This body sits on a horizontal cylinder rod and carries a vacuum nose and a sealing disc. Datum: its rear face, against the rod's lock nut; z forward.

- The rod offers 15 mm of M10 x 1.25 thread.
- The nose enters from the front: 14 mm in diameter for 27 mm, then 12 mm to 35 mm deep, with an O-ring at 32 mm. Its collar, 20 mm in diameter, rests on the front face and must not cover the vacuum's way to the disc. A radial M8 set screw engages its groove, 20 mm behind the front face.
- The disc, 36 mm bore and 59 mm outside, is bonded to the front.
- Vacuum of -0.8 bar must reach both the disc's bore and the hollow nose.
- A G1/8 fitting points down. At home a cross member reaches z = 47 below it, and the tube must hang ahead of that.

Uprights stand 37 mm from the axis. Length up to 80 mm. Keep it below 0.9 kg, for the rod's sake. 80 a year.

Weight on a long rod rules out steel: this body would weigh about 1.35 kg. In 6061 it comes to about 0.46 kg. It is turned to 56 x 74 mm, which supports nearly all of the disc and clears the uprights by 9 mm. The passages are then drilled.

The G1/8 port sits at z = 63, so its fitting and tube hang ahead of the cross member. From there a 5 mm drilling runs lengthwise, 14.5 mm off the axis. It opens at the front inside the disc's bore. A cross drilling at z = 30 links it to the centre, behind the nose; its outer end is tapped M6 for a stopper.

The nose's seat steps from 14 to 12 mm. A 20 degree lead, 2 mm long, eases the O-ring into the smaller bore. The rod's thread is 17.5 mm deep, so the lock nut and not the bottom of the hole sets the head.

The part in FreeCAD (millimetres):

```python
"""Head."""

import math
import FreeCAD as App
import Part
from FreeCAD import Vector

X = Vector(1, 0, 0)
Z = Vector(0, 0, 1)
M6 = (6, 1)
M8 = (8, 1.25)
M10_FINE = (10, 1.25)
G18 = (9.73, 0.907)


def drilled(at, along, d, depth, kind="drill", thread=None, thread_depth=0):
    return Vector(*at), along, d, depth, kind, thread, thread_depth


def tapped(at, along, thread, thread_depth, depth=None):
    return drilled(at, along, round(thread[0] - thread[1], 1), depth or thread_depth + 2 * thread[1], "tap", thread, thread_depth)


HEAD_D = 56
HEAD_L = 74
NOSE_SCREW_Z = 54
NOSE_SHANK_L = 35
NOSE_SEAT_L = 27
SEAL_BORE, SEAL_LEAD_L, SEAL_LEAD_ANGLE = 12, 2, 20  # the O-ring's bore, and its lead-in to ISO 3601-2
SEAT_DEPTH = NOSE_SEAT_L + 1
HEAD_PORT, HEAD_WAY_X, HEAD_CROSS_Z = (HEAD_D / 2 - 2, 0, 63), 14.5, 30  # the port looks down, ahead of the cross member; its hanging tube keeps it so
HEAD_AXIAL_HOLES = [tapped((0, 0, 0), Z, M10_FINE, 17.5), drilled((0, 0, HEAD_L), -Z, SEAL_BORE, NOSE_SHANK_L + 2, "ream"),
                    drilled((0, 0, HEAD_L), -Z, 14, SEAT_DEPTH, "ream"),
                    drilled((0, 0, HEAD_L), -Z, 5, HEAD_L - HEAD_CROSS_Z + 2), drilled((0, 0, HEAD_L), -Z, 15.2, 0, "sink")]
HEAD_HOLES = [drilled((HEAD_D / 2, 0, HEAD_PORT[2]), -X, 16, HEAD_D / 2 - HEAD_PORT[0], "flat"), tapped(HEAD_PORT, -X, G18, 6.5, 8),
              drilled(HEAD_PORT, -X, 4, HEAD_PORT[0] - HEAD_WAY_X + 1), drilled((HEAD_WAY_X, 0, HEAD_L), -Z, 5, HEAD_L - HEAD_CROSS_Z + 2),
              tapped((HEAD_D / 2, 0, HEAD_CROSS_Z), -X, M6, 5.6, 7.2), drilled((HEAD_D / 2, 0, HEAD_CROSS_Z), -X, 4, HEAD_D / 2),  # from the port to disc and nose
              drilled((-HEAD_D / 2, 0, NOSE_SCREW_Z), X, 12, 6, "flat"), tapped((-HEAD_D / 2, 0, NOSE_SCREW_Z), X, M8, HEAD_D / 2 - 1.5)]


def cut_holes(shape, holes):
    for at, along, d, depth, kind, thread, thread_depth in holes:
        if depth:
            shape = shape.cut(Part.makeCylinder(d / 2, depth, at, along))
        if kind in ("drill", "tap", "sink"):
            shape = shape.cut(Part.makeCone(d / 2, 0, d * (0.5 if kind == "sink" else 0.3), at + along * depth, along))
        if thread:
            shape = shape.cut(Part.makeCylinder(thread[0] / 2, thread_depth, at, along))
    return shape


head = Part.makeCylinder(HEAD_D / 2, HEAD_L)
head = head.makeChamfer(1, [e for e in head.Edges if e.CenterOfMass.z < 0.01])
head = head.makeChamfer(0.5, [e for e in head.Edges if e.CenterOfMass.z > HEAD_L - 0.01])
head = cut_holes(head, HEAD_AXIAL_HOLES + HEAD_HOLES)
seal_lead = Part.makeCone(SEAL_BORE / 2, SEAL_BORE / 2 + SEAL_LEAD_L * math.tan(math.radians(SEAL_LEAD_ANGLE)), SEAL_LEAD_L,
                          Vector(0, 0, HEAD_L - SEAT_DEPTH - SEAL_LEAD_L))
head = head.cut(seal_lead)

result = head.removeSplitter()
Part.show(result)
```
